In a three-phase surge protector, three varistors discharge to neutral. This conductor joins their contact sockets to the neutral terminal. Millimetres from the base's centre, heights from its plastic floor.

- Sockets: at x −12.5 and y −23.6, −5.6 and 12.4. Each stands on a 13.2 × 2.8 foot with two 1.5 locating holes, 10.2 apart along x.
- Neutral terminal: copper strip 1.2 thick on the same floor, from x 5.2 outward, y 20.4 to 33.6. Only the part beyond y 27 is free for a joint.
- Other live terminals begin 5.2 from x 0. Walls between leave a lane 5.4 wide along y.
- Housing feet at y 0 and ±18 hold the part down and will be set to its thickness.
- Current: 30 kA, 8/20 µs, from each socket, perhaps all three together. No steady load. A shorted varistor passes fault current until a 125 A gG fuse clears.
- Air to 55 °C. Yearly need: 100,000.

Only short pulses flow here and nothing flexes, so plain ETP copper does. It is blanked from 1.2 mm strip in a progressive die and tinned.

A 5 mm spine runs along the lane, with a 6 mm branch to each socket. The spine is the narrowest section, 5 × 1.2 = 6 mm². If all three surges coincide, 90 kA gives 15 kA/mm². Taken as constant for 20 µs, that warms the copper by 1.7×10⁻⁸ × (1.5×10¹⁰)² × 20×10⁻⁶ / 3.4×10⁶ = about 22 K. Heating by fault current before the fuse clears is still to be tested.

Bar and terminal share one floor, so the spine's end is joggled up by its own thickness. From there a 6 mm arm laps 9.8 mm onto the terminal, starting at y 27.4 to miss the terminal's socket.

Two half-sheared pegs on each branch, 1.4 mm across and 0.6 mm high, locate a socket's foot for welding. The die makes them in the same pass, so no loose pins are needed.

The part in build123d (millimetres):

```python
"""Neutral bar. Joins the three varistor returns and laps onto the N terminal. The base's plastic floor is at z = 9 (PLATE_Z)."""

from build123d import *

CUT = Mode.SUBTRACT
LENGTH = 90
PITCH = 18
POLES = [(i - 1.5) * PITCH for i in range(4)]
BAY_Z = 23
PLATE_Z = 9
BAR_T = 1.2
BAR_R = 1.2
SPINE_W = 5
FINGER_W = 6
BAR_Z = PLATE_Z + BAR_T / 2
TONGUE_X = 5.2
BLADE_X = 12.5
SOCKET_Y = 3.4
PEG_D, PEG_H, PEGS_X = 1.4, 0.6, (-5.1, 5.1)  # half-sheared pegs locate a socket for welding
NEUTRAL_X, LAP_X = 2 * BLADE_X - TONGUE_X, 15
NEUTRAL_Y = POLES[0] + SOCKET_Y - FINGER_W / 2, POLES[3] + SOCKET_Y + FINGER_W / 2
NEUTRAL_PATH = [(NEUTRAL_Y[0], BAR_Z), (20.5, BAR_Z), (23.7, BAR_Z + BAR_T), (NEUTRAL_Y[1], BAR_Z + BAR_T)]


def span(middle, size):
    return middle - size / 2, middle + size / 2


def patch(u, v, mode=Mode.ADD):
    """A rectangle between two pairs of limits, in the open sketch."""
    with Locations((sum(u) / 2, sum(v) / 2)):
        Rectangle(abs(u[1] - u[0]), abs(v[1] - v[0]), mode=mode)


def bent_strip(plane, path, thickness, radius, width):
    """Strip metal bent along a centre line."""
    with BuildPart() as strip:
        with BuildSketch(plane):
            with BuildLine():
                FilletPolyline(*path, radius=radius + thickness / 2)
            trace(line_width=thickness)
        extrude(amount=width / 2, both=True)
    return strip.part


def pegs(x, y):
    """Two half-sheared pegs for the socket at x, y, in the open bar."""
    with Locations([(x + offset, y, PLATE_Z + PEG_H / 2) for offset in PEGS_X]):
        Cylinder(PEG_D / 2, PEG_H, mode=CUT)
        with Locations((0, 0, BAR_T)):
            Cylinder(PEG_D / 2, PEG_H)


def neutral_outline(end=NEUTRAL_Y[1]):
    with BuildSketch() as outline:
        patch(span(0, SPINE_W), (NEUTRAL_Y[0], end))
        for y in POLES[:3]:
            patch((-NEUTRAL_X, 0), span(y + SOCKET_Y, FINGER_W))
        patch((0, LAP_X), (end - FINGER_W, end))
        fillet(outline.vertices(), 0.6)
    return outline.sketch


with BuildPart() as bar:
    add(bent_strip(Plane.YZ, NEUTRAL_PATH, BAR_T, BAR_R, LENGTH))
    extrude(neutral_outline(), BAY_Z, mode=Mode.INTERSECT)
    for y in POLES[:3]:
        pegs(-BLADE_X, y + SOCKET_Y)

result = bar.part
```
